- The upright pivot of a vehicle's caster, welded to the top of its fork.
- Datum: the top face of the fork's crown, which is 6 mm steel with an 18.2 mm hole.
- Two 6004 bearings (20 × 42 × 12 mm, inner ring 27 mm outside) with a spacer between them fill the height from 10 to 78 mm.
- On top come a 5 mm washer with a 12.5 mm bore and an M12 lock nut 14.4 mm high, tightened to 40 N·m.
- The fixed bearing housing begins 6 mm above the datum.
- Loads: 1,800 N rearward at the wheel's axle, 78 mm below the datum, together with 500 N upward at 60 mm trail.
- Two a year.

Bending is worst at the middle of the lower bearing, 94 mm above the axle. The knock gives 169 N·m and the wheel load 30 N·m. Over a 20 mm diameter that is 199,000 / 785 = 253 MPa, so I turn the stem from S355. A 17 mm stem would reach about 410 MPa and yield.

From below, an 18 mm spigot 4 mm long centres the stem in the crown. A 34 mm collar, 3 mm high, spreads the weld and stays 3 mm clear of the housing. A 25 mm shoulder then rises to 10 mm and carries the inner ring without touching the seal or outer ring.

The 20 mm seat ends at 77.5 mm, half a millimetre below the top of the stack, so the washer clamps the bearings and not the stem. The M12 end is long enough to pass right through the lock nut.

The model, in build123d:

```python
"""Caster stem."""

import math
from collections import namedtuple
from build123d import *

WALL = 3
WELL_X = 334
TUBE = 25
FRAME_X = 242.5
FRAME_OUT = FRAME_X + TUBE / 2
STANDOFF_D = 12
WHEEL_X = 364
DISC_T = 1.5
DISH = 15
CENTRE_D = 75
POST_D = 12
POST_END = 405
BOSS_D, BOSS_X0, BOSS_X1 = 30, 222, 263
AXLE_D, HUB_X0, HUB_X1, HUB_D, SPIGOT_D, HUB_PCD, HUB_SCREWS = 20, 266, 382, 72, 48, 60, 4
CHAIN_X = 271
TOOTH_W = 5.3
WASHER_T = 5  # over a bearing's bore, under its lock nut
B6004, B6000 = (20, 27, 42, 12), (10, 15.1, 26, 8)  # bore, inner ring, outside, width
SEAT_FITS = {"M7": 0.01, "P7": 0.03}  # under the bearing's size; P7 keeps the turning rings tight in the warm aluminium drive hubs
CASTER_HUB_D = 40
CASTER_HUB_L = 66
FLANGE_D, FLANGE_T, FLANGE_PCD, FLANGE_SCREWS = 54, 3, 33, 3  # the tyre is clamped between two
FORK_IN = 82
FORK_TOP = 153
BARREL_D, BARREL_Z0, BARREL_Z1, STEM_SEAT_Z = 50, 159, 231, 163
TIP_HUB = 38
UNF_D = 11.11
BELT_BOSS_D = 22
ANCHOR_D = 16
ANCHOR_L = 30


def polar(r, angle, about=(0, 0)):
    return (about[0] + r * math.cos(math.radians(angle)), about[1] + r * math.sin(math.radians(angle)))


def bores(holes):
    """Drilled holes, each given as mouth, direction, diameter, depth."""
    return [Solid.make_cylinder(d / 2, depth, Plane(at, z_dir=along)) for at, along, d, depth in holes]


def through(points, d, t):
    return [((x, y, t), (0, 0, -1), d, t + 1) for x, y in points]


FLANGE_BOLTS = [polar(FLANGE_PCD / 2, k * 360 / FLANGE_SCREWS) for k in range(FLANGE_SCREWS)]
Turned = namedtuple("Turned", "outside inside holes", defaults=((), ()))


def plain(d, length, edge=0.5):
    return [(d - 2 * edge, 0), (d, abs(edge)), (d, length - abs(edge)), (d - 2 * edge, length)]


def seats(d, bore, length, low, high, fit="M7"):
    """A through bore with a bearing seat at each end."""
    seat = d - SEAT_FITS[fit]
    return [(seat + 1, 0), (seat, 0.5), (seat, low), (bore, low), (bore, length - high), (seat, length - high), (seat, length - 0.5), (seat + 1, length)]


def blind_thread(top, d, deep, core, drilled):
    return [(0, 0), (0, top - drilled - 0.3 * core), (core, top - drilled), (core, top - deep), (d, top - deep), (d, top)]


HUB_L, BOSS_L, COLLAR = HUB_X1 - HUB_X0, BOSS_X1 - BOSS_X0, HUB_X0 - BOSS_X1
HUB_FACES = (CHAIN_X + TOOTH_W / 2 - HUB_X0, WHEEL_X - DISH - DISC_T - HUB_X0)  # for the sprocket and for the wheel
BARREL_L, STEM_SEAT, STEM_TOP = BARREL_Z1 - BARREL_Z0, STEM_SEAT_Z - FORK_TOP, BARREL_Z1 - FORK_TOP - 0.5
POST_L = POST_END - WHEEL_X - DISC_T
STANDOFF_L = WELL_X - WALL - FRAME_OUT
CASTER_END = FLANGE_T + CASTER_HUB_L
HUB_BOLTS = [polar(HUB_PCD / 2, k * 360 / HUB_SCREWS) for k in range(HUB_SCREWS)]
WHEEL_BOLTS = [polar(HUB_PCD / 2, (k + 0.5) * 360 / HUB_SCREWS) for k in range(HUB_SCREWS)]
TURNED = {
    "axle_boss": Turned(plain(BOSS_D, BOSS_L), plain(AXLE_D, BOSS_L, -0.5)),
    "stub_axle": Turned([(13, -BOSS_L - 26), (16, -BOSS_L - 24.5), (16, 2 - BOSS_L), (18.95, 2 - BOSS_L), (19.95, 2.5 - BOSS_L), (19.95, 0), (26, 0), (26, COLLAR),
                         (AXLE_D, COLLAR), (AXLE_D, COLLAR + HUB_L - 1.5), (AXLE_D - 1, COLLAR + HUB_L - 1), (12, COLLAR + HUB_L - 1),
                         (12, COLLAR + HUB_L + 21), (9, COLLAR + HUB_L + 22.5)]),
    "wheel_hub": Turned([(SPIGOT_D - 1, 0), (SPIGOT_D, 0.5), (SPIGOT_D, HUB_FACES[0]), (HUB_D - 1, HUB_FACES[0]), (HUB_D, HUB_FACES[0] + 0.5), (HUB_D, 20), (44, 20),
                         (44, HUB_FACES[1] - 15), (HUB_D, HUB_FACES[1] - 15), (HUB_D, HUB_FACES[1] - 0.5), (HUB_D - 1, HUB_FACES[1]), (SPIGOT_D, HUB_FACES[1]),
                         (SPIGOT_D, HUB_L - 0.5), (SPIGOT_D - 1, HUB_L)], seats(B6004[2], 37, HUB_L, B6004[3], B6004[3], "P7"),
                        [((x, y, HUB_FACES[0]), (0, 0, 1), 6, 14) for x, y in HUB_BOLTS] + [((x, y, HUB_FACES[1]), (0, 0, -1), 6, 16.5) for x, y in WHEEL_BOLTS]),
    "wheel_centre": Turned(plain(CENTRE_D, 2 * DISH), plain(SPIGOT_D + 0.2, 2 * DISH, -0.5), through(WHEEL_BOLTS, 6.6, 2 * DISH)),
    "hub_spacer": Turned(plain(25, HUB_L - 2 * B6004[3]), [(21, 0), (21, HUB_L - 2 * B6004[3])]),
    "bearing_washer": Turned(plain(25, WASHER_T, 0.3), [(12.5, 0), (12.5, WASHER_T)]),
    "caster_barrel": Turned(plain(BARREL_D, BARREL_L), seats(B6004[2], 37, BARREL_L, STEM_SEAT_Z + B6004[3] - BARREL_Z0, B6004[3])),
    "caster_stem": Turned([(17, -4), (18, -3.5), (18, 0), (34, 0), (34, 3), (25, 3), (25, STEM_SEAT), (B6004[0], STEM_SEAT), (B6004[0], STEM_TOP - 0.5),
                           (B6004[0] - 1, STEM_TOP), (12, STEM_TOP), (12, STEM_TOP + 21.5), (9, STEM_TOP + 23)]),
    "stem_spacer": Turned(plain(25, BARREL_Z1 - STEM_SEAT_Z - 2 * B6004[3]), [(21, 0), (21, BARREL_Z1 - STEM_SEAT_Z - 2 * B6004[3])]),
    "caster_hub": Turned([(FLANGE_D - 1, 0), (FLANGE_D, 0.5), (FLANGE_D, FLANGE_T), (CASTER_HUB_D, FLANGE_T), (CASTER_HUB_D, CASTER_END - 0.5), (CASTER_HUB_D - 1, CASTER_END)],
                         seats(B6000[2], 22, CASTER_END, FLANGE_T + B6000[3], B6000[3]), [((x, y, CASTER_END), (0, 0, -1), *size) for x, y in FLANGE_BOLTS for size in ((2.5, 11), (3, 9))]),
    "caster_spacer": Turned(plain(14, CASTER_HUB_L - 2 * B6000[3], 0.3), [(10.4, 0), (10.4, CASTER_HUB_L - 2 * B6000[3])]),
    "fork_spacer": Turned(plain(14, (FORK_IN - CASTER_HUB_L) / 2, 0.3), [(10.4, 0), (10.4, (FORK_IN - CASTER_HUB_L) / 2)]),
    "anti_tip_sleeve": Turned(plain(11.8, TIP_HUB + 1, 0.3), [(8.2, 0), (8.2, TIP_HUB + 1)]),
    "shell_standoff": Turned(plain(STANDOFF_D, STANDOFF_L), blind_thread(STANDOFF_L, 6, 14, 5, 18)),
    "push_rim_post": Turned(plain(POST_D, POST_L), blind_thread(POST_L, 5, 12, 4.2, 15)),
    "threaded_boss": Turned(plain(ANCHOR_D, ANCHOR_L), blind_thread(ANCHOR_L, 8, 17, 6.8, 22)),
    "belt_boss": Turned(plain(BELT_BOSS_D, ANCHOR_L), [(UNF_D, 0), (UNF_D, ANCHOR_L)]),
}


def lathed(outside, inside=(), holes=()):
    inside = inside or [(0, outside[0][1]), (0, outside[-1][1])]
    with BuildPart() as piece:
        with BuildSketch(Plane.XZ):
            Polygon([(d / 2, z) for d, z in [*outside, *reversed(inside)]], align=None)
        revolve(axis=Axis.Z)
        if holes:
            add(bores(holes), mode=Mode.SUBTRACT)
    return piece.part


result = lathed(*TURNED['caster_stem'])
```
